- The cap a user presses to start a server; it sits on a small switch's plunger.
- Datum: tip of the plunger, on its axis; z outward, in mm.
- Plunger: 3.5 across, 9.5 of it free behind the tip. Travel 0.25 inward.
- The cap comes out through a hole 12.6 across in a wall. The wall's inner face is at z = -1.0, and its facing ends at z = 1.4.
- The cap should stand about 1 mm proud of the facing, and must not fall out if its grip on the plunger slackens.
- It is fitted from inside, before the switch.
- Load: a finger, up to 20 N. Bright metallic look, indoors.
- 4,000 a year.

A bright metallic look on a small cap points to ABS, moulded and then chrome plated, as ABS takes plating well. The bore must be stopped off and stay bare: plate is some 0.02 to 0.03 mm thick, so it could narrow the bore by up to 0.06 mm, and the press fit has only 0.03 mm of interference. With 0.09 mm the hub could split.

The visible part is 12 mm across, leaving 0.3 mm all round in its hole. Its front is at z = 2.4, which is 1 mm proud, with a 1.4 mm rounded edge for the finger.

The bore is 3.47 mm for a 3.5 mm plunger, a light press fit 2.9 mm deep. If that slackens, a rim 14.4 mm across takes over. It lies 0.6 mm behind the wall and is wider than the hole, so the cap can creep 0.6 mm at most and stays on its plunger.

A ring-shaped hollow from behind separates the hub from the 1.4 mm outer wall and leaves 1.8 mm at the front. Without it the wall round the bore would be about 4 mm thick and could show sink marks under the chrome.

The part in FreeCAD (millimetres):

```python
"""Power button."""

import math

import FreeCAD as App
import Part
from FreeCAD import Vector

DRAFT = 1
POWER_D = 12
CAP_RIM = 1.2
CAP_BACK = -2.9

d = POWER_D
slope = math.tan(math.radians(DRAFT))

height = 2.4 + 1.6
cap = Part.makeCone(d / 2, d / 2 - height * slope, height, Vector(0, 0, -1.6))
top_edges = [e for e in cap.Edges if e.CenterOfMass.z > 2.4 - 0.01]
cap = cap.makeFillet(1.4, top_edges)

back = Vector(0, 0, CAP_BACK)

# behind the wall, this rim keeps even a slack cap on its plunger
cap = cap.fuse(Part.makeCylinder(d / 2 + CAP_RIM, -1.6 - CAP_BACK, back))
cap = cap.cut(Part.makeCylinder(3.47 / 2, -CAP_BACK, back))

depth = 0.6 - CAP_BACK
post = Part.makeCone(2.9, 2.9 + depth * slope, depth, back)
groove = Part.makeCone(d / 2 - 1.4, d / 2 - 1.4 - depth * slope, depth, back).cut(post)
cap = cap.cut(groove)

result = cap
Part.show(result)
```
